A twist throttle is fixed to a 22.2 mm handlebar by this part, which also carries the switch pod and is the bearing for the near end of the twist tube. From its pod end, the pod's boss has a 28.32 mm bore 8 mm long with a way for one M3 set screw at 5 mm; a return spring lies round the part from 9.8 to 20.2 mm and closes to an inner radius of 14.2 mm when wound; the tube begins at 22 mm with a 24.6 mm bore that narrows to 24.45 mm at 29 mm. A hand can put 5 N m on the throttle's stops, rain reaches the part, and 3,000 are wanted a year.

All but the set screw's hole is round about one axis, so the part is turned from tube. Aluminium 6061-T6 holds a thread where a plastic boss would creep, and anodising gives the tube a hard face to run on.

The bore is 22.4 mm. The pod end is 28.4 mm across, a press fit of 0.08 mm in the boss, and its 3 mm wall takes the M3 thread. The set screw grips the bar, and its tail stays in the boss and pins the pod. 5 N m at the bar's surface are 450 N, so whether one screw holds is to be tested.

Past the boss a waist of 27.4 mm clears the wound spring by 0.5 mm; at 28.4 mm the spring would rub. The last 7 mm are a nose of 24.3 mm, on which the tube runs with about 0.1 mm a side.

The part in CadQuery (millimetres):

```python
"""Clamp ring."""

import cadquery as cq

BAR_BORE, CLAMP_D, CLAMP_L, CLAMP_BOSS_L = 22.4, 28.4, 21.8, 8  # for a 22.2 handlebar
CLAMP_WAIST_D, CLAMP_NOSE_D, CLAMP_NOSE_L = 27.4, 24.3, 7  # the waist clears the wound spring, and the twist tube runs on the nose
SET_SCREW_D = 3
SET_SCREW_Z = 5

CLAMP_END = CLAMP_L + CLAMP_NOSE_L
CLAMP_OUTSIDE = [
    (CLAMP_NOSE_D / 2 - 0.3, CLAMP_END),
    (CLAMP_NOSE_D / 2, CLAMP_END - 0.5),
    (CLAMP_NOSE_D / 2, CLAMP_L),
    (CLAMP_WAIST_D / 2, CLAMP_L),
    (CLAMP_WAIST_D / 2, CLAMP_BOSS_L + 1),
    (CLAMP_D / 2, CLAMP_BOSS_L),
]

bore = BAR_BORE / 2
ring = (
    cq.Workplane("XZ")
    .polyline([(bore, CLAMP_END), *CLAMP_OUTSIDE, (CLAMP_D / 2, 0.4), (CLAMP_D / 2 - 0.4, 0), (bore + 0.4, 0), (bore, 0.4)])
    .close()
    .revolve(360, (0, 0, 0), (0, 1, 0))
)
set_screw = cq.Workplane("YZ", origin=(0, 0, SET_SCREW_Z)).circle(SET_SCREW_D / 2).extrude(CLAMP_D)

result = ring.cut(set_screw)
```
